What it does: pushed across by a fingertip, it locks a straight prosthetic knee for standing; pushed back from the other side, it frees it.

Positions across the leg are from its middle plane, outer side negative. The pin's axis runs across, 42.1 mm from the knee axis.
- Guides: a 10 mm bore on each side, from 20.5 to 30.5. Flat faces at ±20.5 can serve as stops.
- Two lugs on the thigh side, at 6.3 to 13.0 on both sides, sweep a radius of 38.1 mm round the knee as it bends. With the knee straight, the outer lug has a hollow of 10.3 mm radius round the pin's axis, where it can be blocked. Behind this lug, and as wide, runs a guard of 33.6 mm radius, which is to keep the lock from going in while the knee is bent.
- Travel: 4.5 mm toward the inner side.
- A sprung ball, 2.5 mm, at +16.9, reaches in to 7.6 mm from the pin's axis and should hold the pin at both ends.
- Load: 40 N m at a 29 mm lever, 1.4 kN.
- Rain and grit. 500 a year.

Locking needs something wide beside the outer lug that moves into its path. I turn a pawl on the pin, 20 mm across and 7 wide. At rest it lies from -20.5 to -13.5, half a millimetre clear of the lug; pushed in, it overlaps the lug by 4 mm. Its rim comes within 32.1 mm of the knee axis, so on a bent knee the guard stops it.

Between the guides the shaft is 7 mm, so the bent knee's lugs pass it with 0.4 mm to spare. With the load near the outer guide, the shaft beside the pawl sees about 9.4 N m, or 280 MPa. That suits 420 stainless at 45 HRC.

A collar, 16 mm across and 2.7 wide, does two jobs. The ball leans on one of its edges in each position, and it meets the inner stop face after 4.5 mm. The pawl is the stop the other way.

The ends are ground to 9.96 mm for the 10 mm bores. The pin is 64.5 mm long, so one end always stands out for the finger.

The model, in build123d:

```python
"""Lock pin."""

from build123d import *

RUN = 0.04
LEAD = 0.4  # lead-in chamfers
FRAME_HALF = 20.5
LOCK_END = 10
LOCK_TRAVEL, LOCK_OUT, LOCK_SHAFT, PAWL_D, PAWL_W, LOCK_COLLAR = 4.5, 34.5, 7, 20, 7, (16, 2.7)


def lathe_section(*points):
    """Half a turned section through points (r, z); three numbers (r, z, radius) reach that point by an arc."""
    with BuildSketch(Plane.XZ) as sketch:
        with BuildLine():
            for a, b in zip(points, points[1:] + points[:1]):
                RadiusArc(a[:2], b[:2], b[2]) if len(b) > 2 else Line(a[:2], b)
        make_face()
    return sketch.sketch


def lock_pin_section():
    end, shaft, pawl, far = (LOCK_END - RUN) / 2, LOCK_SHAFT / 2, PAWL_D / 2, LOCK_OUT - LOCK_TRAVEL
    stop, face, collar = FRAME_HALF - LOCK_TRAVEL, PAWL_W - FRAME_HALF, LOCK_COLLAR[0] / 2
    return ((0, -LOCK_OUT), (end - LEAD, -LOCK_OUT), (end, LEAD - LOCK_OUT), (end, -FRAME_HALF), (pawl, -FRAME_HALF), (pawl, face - LEAD), (pawl - LEAD, face), (shaft, face),
            (shaft, stop - LOCK_COLLAR[1]), (collar, stop - LOCK_COLLAR[1]), (collar, stop), (end, stop), (end, far - LEAD), (end - LEAD, far), (0, far))


with BuildPart() as part:
    revolve(lathe_section(*lock_pin_section()), Axis.Z)

result = part.part
```
